A submarine's stern thruster, which pushes sideways, hangs under a cross-beam of 50 mm square 316 tube. This part is the hanger between them. From the beam's centre line, the thruster's axis lies 153 mm down and 83 mm aft, and runs across the craft. Its mounting plate is 136 mm high, 120 wide and 8 thick; the plate's forward face stands 25 mm aft of the beam's centre, with M6 nuts on that face, 45 mm to each side of its middle. Thrust reaches 850 N either way, in sea water down to 100 m. Six hangers are built a year.

Thrust acts 128 mm below the beam's underside and 83 mm aft, so the hanger is both bent, by 109 N m, and twisted, by 71 N m. A closed section suits both. I use the beam's own size, 50 × 50 × 5 mm in 316: bending gives about 109,000 / 11,300 = 10 MPa, and torsion about 4. Once capped, the tube also bears the sea's 1 MPa at 100 m, which is the greater load: each wall bends between its corners with 1 × 45² / 12 = 169 N mm per mm of length, or 169 × 6 / 5² = about 40 MPa. 316 yields at some 200.

The size is set by fit more than by strength. A 50 mm tube puts its aft face in line with the beam's, just where the plate must stand, and passes between the nuts with about 14 mm free on each side for a spanner.

It is sawn square at both ends to 195 mm, which backs the plate down to 1 mm from its lower edge. The top is welded to the beam; the open lower end is left for a welded cap, to keep the sea out.

The part in CadQuery (millimetres):

```python
"""Thruster stub: the hanger. z = 0 is its top, at the beam's underside, 25 mm below the beam's centre line; z runs down."""

import cadquery as cq

TUBE = 50
TUBE_WALL = 5
STUB_L = 195


def hollow_bar(w, h, wall, length):
    """Rectangular tube along z, w along x."""
    bar = cq.Workplane("XY").rect(w, h).extrude(length).edges("|Z").fillet(1.5 * wall)
    bore = (
        cq.Workplane("XY")
        .rect(w - 2 * wall, h - 2 * wall)
        .extrude(length)
        .edges("|Z")
        .fillet(wall / 2)
    )
    return bar.cut(bore)


def make_thruster_stub():
    return hollow_bar(TUBE, TUBE, TUBE_WALL, STUB_L)


result = make_thruster_stub()
```
